- A spacer that holds two clamping plates apart, with an electric motor between them. Two posts stand beside each motor.
- Datum: top face of the lower plate.
- Motor: 60 mm square. Above and below it lies a heat-conducting pad, 6 mm thick when free, which should be squeezed to 5.
- Lower end: an M5 stud stands 6 mm out of the plate.
- Upper end: an M5 x 16 screw comes down through the upper plate, which is 8 mm thick.
- Room: the motor's side is 12 mm from the post's centre. At one post of each pair, a steel wall taller than the post stands 10 mm from its centre on the other side.
- Load: the pads' pressure and the jolts of a 2.6 kg gearmotor. The joints must not work loose.
- Made 400 times a year; dry, inside a closed body.

The length sets the squeeze on the pads: 60 + 2 × 5 = 70 mm. When the upper plate is screwed down hard on the posts, both pads are at 5 mm, whatever the fitter's feel.

Hexagon bar, 10 mm across flats, needs no machining outside. A 10 mm socket, about 15 mm outside, tightens it on the stud from above, before the upper plate goes on. An open spanner's head is about 22 mm wide, too much for the post beside the wall. The top screw needs no spanner on the post: it turns the same way and can only tighten the post further on its stud. The hexagon leaves about 6 mm to the motor and 4 mm to the wall.

Free-cutting steel suits a part that is only sawn, drilled and tapped, and zinc plating keeps it from rusting. Both ends are the same, M5 with 12 mm of thread in a 15 mm hole, so the post can't be fitted upside down. The stud uses 6 mm of thread and the screw 8, and neither reaches the bottom. Thread lock keeps both joints from working loose. The load is small for 10 mm steel, so stock size and thread decide the section.

The model, in OpenSCAD:

```openscad
// Motor post.

$fn = 96;

wheel_d = 310;
axle_z = wheel_d / 2;
ground_gap = 110;
sheet_t = 2;
floor_z = ground_gap + sheet_t;
stud_d = 5;
frame = 60;
plate_t = 8;
motor_gap = axle_z - frame / 2 - floor_z - plate_t;
post_af = 10;
post_l = frame + 2 * motor_gap;
post_thread = 12;
post_drill = 15;
eps = 0.01;

module threaded_hole() {
    translate([0, 0, -eps]) {
        cylinder(d = stud_d, h = post_thread + eps);
        cylinder(r = 2.1, h = post_drill + eps);
    }
}

difference() {
    cylinder(r = post_af / 2 / cos(30), h = post_l, $fn = 6);

    // M5 in both ends
    translate([0, 0, post_l]) rotate([180, 0, 0]) threaded_hole();
    threaded_hole();
}
```
